On the lawn of the windmill kit stands a curved garden fence. The lawn is a 2 mm plate with five slots for it, each 4.6 x 1.8 mm. They lie along a circle of 62 mm radius, 21 degrees apart, with their long sides along the curve. The mill stands flat on a shelf, so nothing may come out below the plate.

The fence has no load except a stray finger. The buyer presses it in by hand, without glue, after taking it flat from a 2 mm printed sheet. It should read as posts and rails from a normal viewing distance, and stay low beside a 44 mm plinth. Quantity: 20,000 a year.

A fence that ships flat and stands curved can be folded at each post or simply bent. At a 62 mm radius, board 2 mm thick is stretched 1 / 62 = 1.6% at its face, so I let it bend and leave out the scores. It is foam board, die-cut flat and then curved.

Five posts, 6 mm wide and 14 mm high, stand over the slots. Two rails, 3 mm high, join them, with 4 mm of open space between the rails. Along the curve the fence is 97 mm long.

Each post ends in a foot 5 mm wide, gripped by the 4.6 mm slot. The feet are 2 mm long, so they end flush with the lawn's underside. Their lower corners are cut back 0.8 mm, because five feet have to find their slots while the strip is held in its curve.

Such short feet hold by friction only, so a stray finger can pull the fence out. It presses back in.

The model, in OpenSCAD:

```openscad
// Short fence. Rails, posts and feet on a circle about z, the first post on the x axis.

$fn = 96;
eps = 0.01;

T = 2;
FENCE_R = 62;
FENCE_STEP = 21;
FENCE_RAIL = 3;
FENCE_RAIL_Z = [1.5, 8.5];
POST_W = 6;
POST_H = 14;
POST_FOOT = 5;
POST_LEAD = 0.8;
SHORT_POSTS = 5;
posts = SHORT_POSTS;

function degrees(width) = width / FENCE_R * 180 / PI;

// Full ring that gives every bar its curved faces
module ring() {
    translate([0, 0, -T - eps])
        linear_extrude(T + POST_H + 2 * eps)
            difference() {
                circle(r = FENCE_R + T / 2, $fn = 720);
                circle(r = FENCE_R - T / 2, $fn = 720);
            }
}

// Block between two radial planes, wider than the ring on both sides
module bar(z, height, start, arc) {
    inner = FENCE_R - 2 * T;
    outer = 2 * FENCE_R;
    end = start + arc;
    translate([0, 0, z])
        linear_extrude(height)
            polygon([
                inner * [cos(start), sin(start)],
                outer * [cos(start), sin(start)],
                outer * [cos(end), sin(end)],
                inner * [cos(end), sin(end)]
            ]);
}

module bars() {
    for (z = FENCE_RAIL_Z)
        bar(z, FENCE_RAIL, 0, (posts - 1) * FENCE_STEP);

    for (k = [0 : posts - 1]) {
        post_arc = degrees(POST_W);
        foot_arc = degrees(POST_FOOT);
        bar(0, POST_H, k * FENCE_STEP - post_arc / 2, post_arc);
        bar(-T, T + eps, k * FENCE_STEP - foot_arc / 2, foot_arc);
    }
}

// Chamfers on the two radial bottom edges of a foot
module foot_leads() {
    for (side = [0, 1])
        mirror([0, side, 0])
            rotate(-degrees(POST_FOOT) / 2)
                translate([FENCE_R, 0, -T])
                    rotate([90, 0, 90])
                        linear_extrude(2 * T, center = true)
                            polygon([
                                [-eps, -eps],
                                [POST_LEAD + eps, -eps],
                                [-eps, POST_LEAD + eps]
                            ]);
}

difference() {
    intersection() {
        ring();
        bars();
    }
    for (k = [0 : posts - 1])
        rotate(k * FENCE_STEP)
            foot_leads();
}
```
